Film for a pallet wrapper comes on cardboard cores with a 76 mm bore. The core slides down over a braked hub, 74 mm across, and must be held back by it even when the roll is nearly empty. Two of these parts, on opposite sides of the hub, grip the core.

Heights are from the face on which the core stands:
- Each part lies in a slot in the hub, 16 mm wide, with 3 mm corner radii. Its flat floor is 32 mm from the hub's axis, and it runs from 2 mm below the face to 58 mm above, where the hub tapers away.
- An M4 button-head screw enters the floor at 53 mm.
- The two parts together should pass at least 1 N m to the core, with friction of 0.3.
- The core goes on and off by hand from above, without catching, several times a day.
- 600 a year.

To pass 1 N m at a radius of 38 mm with friction of 0.3, each leaf must press with at least 44 N. I aim for about 70 N, which gives 1.6 N m and leaves something for wide cores.

The leaf is a strip of spring steel, 15 mm wide and 0.5 mm thick, laser-cut, folded and phosphated. Its two ends lie flat on the slot's floor, and between them it rises to a crest 27 mm above the core's seat. The crest stands about 38.7 mm from the axis. It is straight across its 15 mm, so its two edges meet the round bore first, at √(38² − 7.5²) = 37.25 mm, and the core pushes it in by some 1.4 mm. Both flanks slope gently, at about 17 degrees, and the core rides over them in either direction.

Only the upper end is screwed down, through a 4.5 mm hole. The lower end is free and can slide about 1.6 mm before it meets the slot's rounded corners; as the bow flattens, it needs about 0.8 mm. Held at both ends, the leaf would be far stiffer and could buckle. The bends have a 2.5 mm inner radius, five times the thickness, so the hard strip doesn't crack.

The crest's height sets the force. Screwed down at the top and resting at the bottom, the leaf is about 50 N/mm stiff over its 40 mm span, so 1.4 mm give some 70 N, and the upper bend sees about 840 MPa. A crest only 0.8 mm higher would be pushed in by 2.2 mm and press with some 110 N. The upper bend would then see about 1300 MPa, near the yield of hard strip, and might take a set. Even a core with a 77 mm bore still gets 45 N from each leaf.

CAD program (FreeCAD, mm):

```python
"""Core leaf. The hub's axis is x = y = 0, and the core stands on the face at z = 63."""

import math

import FreeCAD as App
import Part
from FreeCAD import Vector

REAR = Vector(1, 0, 0)
CLEAR = {3: 3.4, 4: 4.5, 5: 5.5, 6: 6.6, 8: 9, 10: 11, 12: 13.5}  # ISO 273 clearance holes
LEAF_W, LEAF_T, LEAF_FLOOR, LEAF_CREST, LEAF_Z, LEAF_SCREW_Z = 15, 0.5, 32, 38.3, (64, 70, 90, 110, 121), 116  # two bowed leaves press some 70 N each into the core


def profile(corners, radii):
    """A closed face through the corners, each rounded to its radius (0 leaves it sharp)."""
    bends = []
    for i, (p, r) in enumerate(zip(corners, radii)):
        a = (p - corners[i - 1]).normalize()
        b = (corners[(i + 1) % len(corners)] - p).normalize()
        if r:
            half = a.getAngle(b) / 2
            reach = r * math.tan(half)
            middle = p + (b - a).normalize() * (r / math.cos(half) - r)
            bends.append((p - a * reach, middle, p + b * reach))
        else:
            bends.append((p, p, p))
    edges = []
    for bend, following, r in zip(bends, bends[1:] + bends[:1], radii):
        if r:
            edges.append(Part.Arc(*bend).toShape())
        edges.append(Part.LineSegment(bend[2], following[0]).toShape())
    return Part.Face(Part.Wire(edges))


def fold(points, t, way, radius=None):
    """A bent sheet, extruded by way: one face runs along points, the metal lies to its left, bends have that inside radius."""
    radius = radius or t
    lefts = [way.cross(b - a).normalize() for a, b in zip(points, points[1:])]
    other = [p + (m + n) * (t / (1 + m.dot(n))) for p, m, n in zip(points, lefts[:1] + lefts, lefts + lefts[-1:])]
    near, far = [0], [0]
    for m, n in zip(lefts, lefts[1:]):
        turns_left = m.cross(n).dot(way) > 0
        near.append(radius + t if turns_left else radius)
        far.append(radius if turns_left else radius + t)
    near.append(0)
    far.append(0)
    return profile(points + other[::-1], near + far[::-1]).extrude(way)


path = [Vector(x, LEAF_W / 2, z) for x, z in zip((LEAF_FLOOR, LEAF_FLOOR, LEAF_CREST, LEAF_FLOOR, LEAF_FLOOR), LEAF_Z[::-1])]
leaf = fold(path, LEAF_T, Vector(0, -LEAF_W, 0), 5 * LEAF_T)
leaf = leaf.cut(Part.makeCylinder(CLEAR[4] / 2, 3 * LEAF_T, Vector(LEAF_FLOOR - LEAF_T, 0, LEAF_SCREW_Z), REAR))

result = leaf
Part.show(result)
```
